- Connects a solenoid winding to a plug-in socket; two per valve, so 6,000 a year.
- Datum, in mm: the coil's axis at its front face. z runs back into the coil, y up.
- Foot: pressed into a 1.98 hole in the plastic bobbin, which runs up from y = 21 to 25 at z = 7.
- Winding wire is wrapped round it and soldered between y = 26.2 and 27.8.
- Socket: axis parallel to z at y = 30.8, for 2 mm pins. Its mouth is at z = −4, its spring grips at −7.5 and its floor is at −11.
- Epoxy is cast round everything behind the front face.
- 0.46 A continuous, about 1.1 A for a moment at switch-on.
- The coil is plugged in and pulled off during service, in oily air.

The socket sets a 2 mm round pin, and the bobbin and socket lie at right angles. One piece of bent wire joins them without another soldered joint. Brass C260 bends well and is stiff enough to plug in; tin helps soldering and keeps the contact clean.

The wire rises from y = 21 to 30.8, then turns forward to z = −10. It passes the socket's grip by 2.5 mm and stops 1 mm short of the floor, so it cannot bottom before the coil is home.

The bend has a 3 mm centreline radius. It starts at y = 27.8, which leaves the soldered length straight. The foot is 0.02 mm over its hole and stays put until the epoxy sets. A 0.3 mm chamfer on the tip leads it into the socket.

The model, in OpenSCAD:

```openscad
// Coil pin, drawn at x = 0. In the coil one stands 4 mm to each side of the axis.

$fn = 96;

PILOT_H = 48;
PILOT_AXIS = 24.5;
GASKET_GAP = 1.3;
SOCKET_Z = 6;
SOCKET_SINK = 4; // out of a finger's reach when the coil is off
YOKE_AT = 4;
FLUX_T = 3;
BOBBIN_AT = YOKE_AT + FLUX_T;
CONTACT_D = 2;
CONTACT_FOOT = 21;
CONTACT_GRIP = 6;
CONTACT_BEND = 3;
CONTACT_LEAD = 0.3;
CONTACT_Y = PILOT_H - PILOT_AXIS + GASKET_GAP + SOCKET_Z;
CONTACT_OUT = SOCKET_SINK + CONTACT_GRIP;
eps = 0.01;

module foot() {
    translate([0, CONTACT_FOOT, BOBBIN_AT])
        rotate([-90, 0, 0])
            cylinder(d = CONTACT_D, h = CONTACT_Y - CONTACT_BEND - CONTACT_FOOT + eps);
}

module bend() {
    translate([0, CONTACT_Y - CONTACT_BEND, BOBBIN_AT - CONTACT_BEND])
        rotate([90, 0, 90])
            rotate_extrude(angle = 90)
                translate([CONTACT_BEND, 0])
                    circle(d = CONTACT_D);
}

// straight leg with a chamfered tip
module leg() {
    r = CONTACT_D / 2;
    h = CONTACT_OUT + BOBBIN_AT - CONTACT_BEND + eps;
    translate([0, CONTACT_Y, -CONTACT_OUT])
        rotate_extrude()
            polygon([[0, 0], [r - CONTACT_LEAD, 0], [r, CONTACT_LEAD], [r, h], [0, h]]);
}

module pin() {
    union() {
        foot();
        bend();
        leg();
    }
}

pin();
```
